- Left half of a survey drone's body shell; 60 a year. Datum, mm: x from centre plane, y aft, z up from ground.
- Nose y −463. Tail end y 848, round a 47.7 collar at z 240, with two screws.
- Packs inside: x to 58, y −356 to −184, z 122 to 212.
- Wing root face: x 106, chord 280 ending at y 168, z 238. Through it, near z 243: tubes 22 (y 16) and 14 (y 92), bar 14 × 5 (y −21), plug 33 × 13 (y 58).
- Hatch: 370 long from y −391, z 197, rising 13°. Belly cover: y −33 to 241, below z 118. Cooling plate: 46 × 180 at y 346.
- Tail rod 10 (y 677) and plug 8 (y 718), rising 32.8° from z 236; through one slot in the keel, fin strut 8 (y 723) and radio aerial's lead (y 731).
- Aerial lead at (12, 124); vent at (28, 406).
- Load: 35 N sideways at the fin's foot, z 0. Full sun.

The shell must be light, smooth and 1.3 m long, with a wing root standing out of its side. I form it from ASA sheet, which stands sunlight and needs only a simple mould at 60 a year. The wall is 1.0 mm after forming. The half's girth is up to 1.6 times its height, and the sheet thins as much on average, which takes 1.6 mm. It thins unevenly, so it must start at about 2 mm to keep 1.0 mm where it stretches most; a 1.0 mm sheet would end near 0.6 mm.

- The split is the centre plane, so the half lifts off its mould sideways. The wing root's flank has 3° of draft and a 12 mm blend into the hull, and its trailing edge is rounded, because sheet will not form into a knife edge.
- The side load twists the tail cone by 35 N × 232 mm = 8 N m. Just ahead of the keel's slot, that is 8,100 / (2 × 3,200 mm² × 1 mm) = 1.3 MPa, so 1 mm is enough.
- The seam edge is trimmed 0.075 mm short of the centre plane. Two halves then leave a 0.15 mm glue line.
- Hatch and belly openings are cut with a 0.8 mm gap round their covers. At the openings' 2.5 mm corner radii, covers with square corners would leave only 0.1 mm, so the covers' corners must be rounded to 1.7 mm. Holes for the wing's tubes and plug are 0.3 mm over size, for glue.

CAD program (CadQuery, mm):

```python
"""Fuselage left."""

import math
import cadquery as cq

HULL_SKIN = 1.0
BOND = 0.15  # glue line
TRIM = BOND / 2
SEAM = 0.8  # gap round the hatch and the belly cover
HULL = [
    (-463, 0, 156, 156, 2.3),
    (-440, 49, 127, 185, 2.3),
    (-390, 77, 113, 212, 2.3),
    (-300, 97, 99, 249, 2.3),
    (-200, 103, 89, 273, 2.3),
    (-100, 103, 82, 286, 2.3),
    (0, 100, 79, 293, 2.3),
    (100, 96, 82, 292, 2.3),
    (200, 90, 92, 284, 2.3),
    (320, 78, 116, 274, 2.3),
    (450, 62, 147, 267, 2.3),
    (600, 43, 184, 263, 2.25),
    (720, 33, 202, 263, 2.1),
    (790, 27, 211.5, 264.5, 2.0),
    (848, 25, 215, 265, 2.0),
    (900, 25, 215, 265, 2.0),
]
NOSE_Y, END_Y, RUN_OUT_Y = HULL[0][0], HULL[-2][0], HULL[-1][0]  # the form runs on past the trimmed end
BLEND, DRAFT = 12, 3  # width of the wing root's blend on the hull, and its draft
STUB_EDGE, STUB_LIP = 2, 0.4  # the formed root's trailing edge and rim are round
HATCH_FRONT, HATCH_SLOPE, HATCH_LENGTH = (-391, 197), 13, 370
OPENING_RADIUS = 2.5
VENT_HOLE = 5.5
VENT_PITCH = 12
TAIL_VENT = (28, 406)
GNSS_Y = 124
GNSS_TOP = 303
GNSS_LEAD = (12, 5)  # x and diameter of the aerial lead's hole
BELLY_Z, BELLY_Y = 118, (-33, 241)  # belly cover
COOLER_Y, COOLER_SLOPE, COOLER_SUNK = 346, 13, 3  # cooling plate in the rear belly
COOLER = (46, 180, 1)
WING_Z, ROOT_X = 238, 106
TRAILING_Y, ROOT_CHORD = 168, 280
WING_THICK, WING_CAMBER = 0.12, 0.025  # shares of the chord
MAIN_SPAR = (16, 5.5)
REAR_JOINER = (14, 10, 256)
JOINER_SLEEVE = (22, 20.1, 2 * ROOT_X)
REAR_JOINER_AT = (92, 4.8)
PLUG_AT = (58, 6)
SOCKET = (33, 13)
LOCK_Y = -21
TIE = (14, 5)
TIE_Z = 3
TAIL_Z, TAIL_DIHEDRAL, TAIL_ROOT = 236, 32.8, 43
TAIL_ROD_Y = 677
TAIL_ROD = (10, 125)
TAIL_PLUG_Y = 718
TAIL_PLUG = (8, 12)
KEEL_SLOT = (22, 9)
KEEL_SLOT_Y = 727
PUSHER_Z = 240
COLLAR = (47.7, 45.1, 22)
HEAD_HOLE = 6.4
FIREWALL_SCREWS, FIREWALL_SCREW_DEPTH = (-30, 60, 120, 210), 8  # angles below +x


def sin(degrees):
    return math.sin(math.radians(degrees))


def cos(degrees):
    return math.cos(math.radians(degrees))


def tan(degrees):
    return math.tan(math.radians(degrees))


def between(rows, at):
    """The row at this value of the first column, on a smooth curve through the rows."""
    k = min(max(sum(row[0] <= at for row in rows) - 1, 0), len(rows) - 2)

    def rate(i, column):
        if i in (0, len(rows) - 1):
            a, b = (rows[0], rows[1]) if i == 0 else (rows[-2], rows[-1])
            return (b[column] - a[column]) / (b[0] - a[0])
        a, b, c = rows[i - 1:i + 2]
        before, after = b[0] - a[0], c[0] - b[0]
        return ((b[column] - a[column]) / before * after + (c[column] - b[column]) / after * before) / (before + after)

    step = rows[k + 1][0] - rows[k][0]
    t = (at - rows[k][0]) / step
    return [
        (1 + 2 * t) * (1 - t) ** 2 * rows[k][c]
        + t * t * (3 - 2 * t) * rows[k + 1][c]
        + step * t * (1 - t) * ((1 - t) * rate(k, c) - t * rate(k + 1, c))
        for c in range(1, len(rows[0]))
    ]


def hull_rows(inset):
    """The hull's rows, moved inward; they run by the root of the distance from the nose, which rounds it."""
    rows = [(0, *HULL[0][1:])]
    for y, *sizes, full in HULL[1:]:
        if inset:
            slopes = [(b - a) / 2 for a, b in zip(hull_size(y - 1), hull_size(y + 1))]
            sizes = [size + way * inset * math.hypot(1, slope) for size, way, slope in zip(sizes, (-1, 1, -1), slopes)]
        rows.append((math.sqrt(y - NOSE_Y - inset), *sizes, full))
    return rows


def hull_size(y, inset=0):
    return between(hull_rows(inset), math.sqrt(y - NOSE_Y - inset))


def hull_x(y, z):
    """Half the hull's width at this place."""
    half, z0, z1, full = hull_size(y)
    return half * max(1 - abs((2 * z - z0 - z1) / (z1 - z0)) ** full, 0) ** (1 / full)


def hull_z(x, y, side=1):
    """Height of the hull's back (side 1) or belly (side -1)."""
    half, z0, z1, full = hull_size(y)
    return (z0 + z1) / 2 + side * (z1 - z0) / 2 * (1 - abs(x / half) ** full) ** (1 / full)


def on_hull(x, y):
    """A plane on the back, with z along the outward normal and y lengthwise."""
    across = cq.Vector(1, 0, hull_z(x + 0.5, y) - hull_z(x - 0.5, y))
    along = cq.Vector(0, 1, hull_z(x, y + 0.5) - hull_z(x, y - 0.5))
    normal = across.cross(along)
    return cq.Plane(cq.Vector(x, y, hull_z(x, y)), along.cross(normal), normal)


def oval(half, z0, z1, full, angle):
    reach = (abs(cos(angle)) ** full + abs(sin(angle)) ** full) ** (-1 / full)
    return half * reach * cos(angle), (z0 + z1) / 2 + (z1 - z0) / 2 * reach * sin(angle)


def smooth(points):
    return cq.Edge.makeSpline(points, parameters=[float(i) for i in range(len(points))])


def steps(a, b, count):
    return [a + (b - a) * k / count for k in range(count + 1)]


def hull_stations(y0, y1, inset=0, crowd=15):
    """Where the hull's sections stand: they crowd toward the nose."""
    first, last = ((math.sqrt(max(y - NOSE_Y - inset, 0.04)) + crowd) ** 2 for y in (y0, y1))
    return [NOSE_Y + inset + (math.sqrt(station) - crowd) ** 2 for station in steps(first, last, max(round((last - first) / 52), 2))]


def hull(y0, y1, inset, start, sweep):
    """The hull from y0 to y1, over a sector that a flat face closes."""
    wires = []
    for y in hull_stations(y0, y1, inset):
        size = hull_size(y, inset)
        points = [cq.Vector(x, y, z) for x, z in (oval(*size, start + sweep * i / 16) for i in range(17))]
        wires.append(cq.Wire.assembleEdges([smooth(points), cq.Edge.makeLine(points[-1], points[0])]))
    return cq.Solid.makeLoft(wires)


STUB_LEAD, STUB_CHORD = TRAILING_Y - ROOT_CHORD, ROOT_CHORD - STUB_EDGE


def foil_point(t, inset=0):
    """y and z on the root's NACA four-digit section; t runs from -1 under the trailing edge, by 0 at the nose, to 1."""
    def point(t):
        u = t * t
        half = 5 * WING_THICK * ROOT_CHORD * (0.2969 * abs(t) - 0.126 * u - 0.3516 * u ** 2 + 0.2843 * u ** 3 - 0.1036 * u ** 4) + STUB_EDGE * u
        mean = WING_CAMBER * STUB_CHORD * (1 - ((u - 0.4) / (0.4 if u < 0.4 else 0.6)) ** 2)
        return complex(STUB_LEAD + STUB_CHORD * u, mean + (half if t > 0 else -half))

    along = point(t + 1e-6) - point(t - 1e-6)
    return point(t) - 1j * inset * along / abs(along)


def loft_sides(wires, ruled=False):
    """The side faces through these wires, without the flat ends."""
    return [face for face in cq.Solid.makeLoft(wires, ruled).Faces() if face.geomType() != "PLANE"]


def stub(inset=0):
    """The wing's root on the hull: its section, with a round trailing edge, blended into the hull's side."""
    rim = [(foil_point(k / 14), foil_point(k / 14, -1)) for k in range(-14, 15)]
    back = STUB_LEAD + STUB_CHORD + STUB_EDGE
    rim.append((complex(back, 0), complex(back + 1, 0)))

    def ring(t, inset=inset, flat=None):
        points = []
        for p, out in rim:
            p, way = p + 1j * WING_Z, out - p
            far, end, side = p + BLEND * way, ROOT_X - max(inset, STUB_LIP), hull_x(p.real, p.imag) - 1
            a, b, c = complex(end, 0), complex(side, (end - side) * tan(DRAFT)), complex(hull_x(far.real, far.imag) - 3.5, BLEND)
            spot, along = (1 - t) ** 2 * a + 2 * t * (1 - t) * b + t * t * c, (1 - t) * (b - a) + t * (c - b)
            spot += 1j * inset * along / abs(along)
            q = p + spot.imag * way
            points.append(cq.Vector(flat or spot.real, q.real, q.imag))
        return cq.Wire.assembleEdges([smooth(points[:-1]), cq.Edge.makeThreePointArc(points[-2], points[-1], points[0])])

    rings = [ring(0, flat=ROOT_X - max(inset, STUB_LIP)), *[ring(k / 4) for k in range(1, 5)]]
    foot = ring(1, flat=20 - inset)
    faces = loft_sides(rings) + loft_sides([rings[-1], foot], ruled=True)
    end = rings[0]
    if not inset:
        end = ring(0, STUB_LIP, ROOT_X)
        faces += loft_sides([end, rings[0]], ruled=True)
    faces += [cq.Face.makeFromWires(end), cq.Face.makeFromWires(foot)]
    return cq.Solid.makeSolid(cq.Shell.makeShell(faces)).fix()


def block(x, y, z):
    """A box between pairs of limits."""
    return cq.Workplane(origin=(x[0], y[0], z[0])).box(x[1] - x[0], y[1] - y[0], z[1] - z[0], centered=False)


def side_cuts():
    """What the router takes out of a fuselage half, seen from the side."""
    hatch = (
        block((-5, ROOT_X - 5), (-SEAM, HATCH_LENGTH + SEAM), (0, 80))
        .edges("|X").fillet(OPENING_RADIUS)
        .rotate((0, 0, 0), (1, 0, 0), HATCH_SLOPE)
        .translate((0, *HATCH_FRONT))
    )
    belly = (
        block((-5, ROOT_X - 5), (BELLY_Y[0] - SEAM, BELLY_Y[1] + SEAM), (BELLY_Z - 80, BELLY_Z))
        .edges("|X").fillet(OPENING_RADIUS)
    )
    return hatch, belly


def root_holes():
    """Ways for the joiners, the wing tie and the connector: y, and height over the chord."""
    return (
        cq.Workplane("YZ", origin=(ROOT_X - 5, 0, WING_Z))
        .moveTo(*MAIN_SPAR).circle(JOINER_SLEEVE[0] / 2 + BOND)
        .moveTo(*REAR_JOINER_AT).circle(REAR_JOINER[0] / 2 + BOND)
        .moveTo(LOCK_Y, TIE_Z + TIE[1] / 2).slot2D(TIE[0] + TIE[1] + 2 * BOND, TIE[1] + 2 * BOND)
        .moveTo(*PLUG_AT).slot2D(SOCKET[0] + 2 * BOND, SOCKET[1] + 2 * BOND)
        .extrude(10)
    )


def tail_holes():
    """Holes in the left half for the tail's rod and lead and the firewall's screws."""
    panel = cq.Plane((0, 0, TAIL_Z), (0, 1, 0), (cos(TAIL_DIHEDRAL), 0, sin(TAIL_DIHEDRAL)))
    holes = [
        cq.Workplane(panel).workplane(offset=TAIL_ROOT).moveTo(y, 0).circle((d + 1.5) / 2).extrude(-20)
        for y, d in ((TAIL_ROD_Y, TAIL_ROD[0]), (TAIL_PLUG_Y, TAIL_PLUG[0]))
    ]
    for angle in FIREWALL_SCREWS[:2]:
        outward = cq.Plane((0, END_Y - FIREWALL_SCREW_DEPTH, PUSHER_Z), (0, 1, 0), (cos(angle), 0, -sin(angle)))
        holes.append(cq.Workplane(outward).workplane(offset=COLLAR[0] / 2 - 10).circle(HEAD_HOLE / 2).extrude(20))
    return holes


def cooler_window():
    return (
        cq.Workplane()
        .box(COOLER[0] + SEAM, COOLER[1] + SEAM, 16)
        .edges("|Z").fillet(5)
        .rotate((0, 0, 0), (1, 0, 0), COOLER_SLOPE)
        .translate((0, COOLER_Y, hull_z(0, COOLER_Y, side=-1) + COOLER_SUNK))
    )


def keel_slot():
    """A slot along y, through the skin."""
    return (
        cq.Workplane()
        .slot2D(*KEEL_SLOT, 90)
        .extrude(5, both=True)
        .rotate((0, 0, 0), (1, 0, 0), COOLER_SLOPE)
        .translate((0, KEEL_SLOT_Y, hull_z(0, KEEL_SLOT_Y, side=-1)))
    )


def fuselage_half():
    outside = cq.Workplane(obj=hull(NOSE_Y, RUN_OUT_Y, 0, -90, 180)).union(cq.Workplane(obj=stub()))
    room = cq.Workplane(obj=hull(NOSE_Y, RUN_OUT_Y + 1, HULL_SKIN, -92, 184)).union(cq.Workplane(obj=stub(HULL_SKIN)))
    half = outside.cut(room).intersect(block((TRIM, ROOT_X + 5), (NOSE_Y - 1, END_Y - TRIM), (0, GNSS_TOP)))
    for cutter in (*side_cuts(), root_holes(), *tail_holes(), cooler_window(), keel_slot()):
        half = half.cut(cutter)
    return half


vents = (
    cq.Workplane(on_hull(*TAIL_VENT))
    .workplane(offset=-5)
    .pushPoints([(0, -VENT_PITCH / 2), (0, VENT_PITCH / 2)])
    .circle(VENT_HOLE / 2)
    .extrude(10)
)
gnss_lead = (
    cq.Workplane(origin=(GNSS_LEAD[0], GNSS_Y, WING_Z + 40))
    .circle(GNSS_LEAD[1] / 2)
    .extrude(GNSS_TOP - WING_Z - 40)
)

result = fuselage_half().cut(vents).cut(gnss_lead)
```
